Inner floor of a quadcopter, with electronics above and the arm latch below; 20 a year. Datum: craft axis and underside; mm.

- Room: radius 52.3.
- Four hinge brackets below: M2.5 screws 46 out along each diagonal, 13.5 to either side.
- M3 screws on a 30.5 square. M2 board screws at (±9.5, 29), (0, 44), (±13, −46.7), (−47, ±8), (−31, ±8).
- Servo, 23 × 12, rises 2 into the floor, centred 5.5 out at 19°.
- Grommets with 6.4 necks for 3 plate: (−6.5, 23.2), (−24.5, −8), (29, 2), (14, −29.3), (4.5, −29.3), and 32.5 out, 1.5 clockwise of each diagonal.
- Latch sectors, 6 to 10 anticlockwise of each diagonal, rise through. They must be stopped with their flank 40.6 out.
- Heat to spread: 1.5 W at (−39, 0); power transistors at (12.5, −39).
- Loads: battery 27 N, each arm 1.3 N m.

The floor has to tie four brackets together, hold small screws and carry heat away. A 3 mm plate of 6061-T6 does all three. It matches the grommets, and takes M2 threads directly, with seven turns of thread.

Everything is a through feature, so one laser cut gives outline and ports. Only the screw holes are drilled and tapped afterwards.

The disc's radius is 51.5 mm, 0.8 mm inside its room. Four ports, 8.8 × 8 mm, let the latch sectors rise. The outer wall of each port lies 40.6 mm out and is itself the folding stop, so no extra part is needed.

A 27 × 13 mm opening takes the servo's foot and, at one end, its lead. Nine 6.4 mm holes take the grommets. Four larger ports let a little air rise past the boards.

Clamped to the brackets at eight M2.5 threads, the plate shares each arm's moment.

The model, in build123d:

```python
"""Deck."""

from math import cos, radians, sin, tan
from build123d import *

CORNER_R = 1.7
ARM_ANGLES = (45, 135, 225, 315)
HINGE_R = 44
OVERFOLD = 102
FORK_W = 20
FORK_GAP = 12
CLEVIS_TOP = 10
CLEVIS_SCREW_Y = 13.5
DECK_SCREW_X = 2
NOTCH_Y = (4, 12)
TOOTH_W = 3.2
TOOTH_AT = 200
LATCH_PLAY = 0.4
HOOK_Y = (FORK_GAP + FORK_W) / 4
SERVO_L = 23
SERVO_W = 12
SERVO_SHAFT = 6
SERVO_ANGLE = 19
SERVO_X = SERVO_L / 2 - SERVO_SHAFT
DECK_T = 3
DECK_R = 51.5
SECTOR_PORT_L, WIRE_PORT = 8.8, (32.5, -1.5)
AIR_PORTS = [((0, 36.5), 22, 8), ((-2, -42), 16, 10), ((37, 12), 9, 9), ((38, -11), 8, 8)]  # middle, length, width
GROMMET = (4.5, 6.4, 8.5)
PORTS = {"signal": (-6.5, 23.2), "antennas": (-24.5, -8), "compass": (29, 2)}
STACK = 30.5
BOARD_Y = 36.5
BOARD_HOLES = [(-9.5, -7.5), (9.5, -7.5), (0, 7.5)]
FUSE_BOARD_HOLES = [(-13, -46.7), (13, -46.7)]
POWER_X = 4.5
LEAD_Y = -29.3
KEY_PADS = [(14, LEAD_Y), (POWER_X, LEAD_Y)]  # two grommets, for the power leads to and from the plug that arms the craft
VTX_HOLES = 16
VTX_X = -39
CLEAR = {2: 2.4, 2.5: 2.9, 3: 3.4}  # clearance holes


def polar(r, angle):
    return r * cos(radians(angle)), r * sin(radians(angle))


def turned(x, y, angle):
    c, s = polar(1, angle)
    return x * c - y * s, x * s + y * c


DECK_SCREWS = [turned(HINGE_R + DECK_SCREW_X, s * CLEVIS_SCREW_Y, a) for a in ARM_ANGLES for s in (1, -1)]
STACK_HOLES = [(i * STACK / 2, j * STACK / 2) for i in (1, -1) for j in (1, -1)]
BOARD_SCREWS = [*[(x, BOARD_Y + y) for x, y in BOARD_HOLES], *FUSE_BOARD_HOLES,
                *[(VTX_X + i * VTX_HOLES / 2, j * VTX_HOLES / 2) for i in (1, -1) for j in (1, -1)]]
CABLE_PORTS = [*[turned(*WIRE_PORT, a) for a in ARM_ANGLES], *PORTS.values(), *KEY_PADS]
OPEN_FLANK = -TOOTH_W / 2 - LATCH_PLAY
FOLD_STOP_X = CLEVIS_TOP / tan(radians(TOOTH_AT - OVERFOLD)) + OPEN_FLANK / sin(radians(TOOTH_AT - OVERFOLD))  # where that flank meets the deck


def deck_blank():
    with BuildPart() as p:
        with BuildSketch():
            Circle(DECK_R)
            with PolarLocations(0, 4, ARM_ANGLES[0]), Locations((HINGE_R + FOLD_STOP_X - SECTOR_PORT_L / 2, HOOK_Y)):  # the outer wall is the fold stop
                RectangleRounded(SECTOR_PORT_L, NOTCH_Y[1] - NOTCH_Y[0], CORNER_R, mode=Mode.SUBTRACT)
            with Locations(Rot(0, 0, SERVO_ANGLE) * Pos(SERVO_X - 1.5, 0, 0)):  # the servo's foot, and its lead at one end
                RectangleRounded(SERVO_L + 4, SERVO_W + 1, 1, mode=Mode.SUBTRACT)
            for middle, length, width in AIR_PORTS:
                with Locations(middle):
                    RectangleRounded(length, width, 3, mode=Mode.SUBTRACT)
            with Locations(*CABLE_PORTS):
                Circle(GROMMET[1] / 2, mode=Mode.SUBTRACT)
        extrude(amount=DECK_T)
    return p.part


with BuildPart() as p:
    add(deck_blank())
    for places, d in ((DECK_SCREWS, CLEAR[2.5]), (STACK_HOLES, CLEAR[3]), (BOARD_SCREWS, 2)):
        with Locations(*places):
            Hole(d / 2)

result = p.part
```
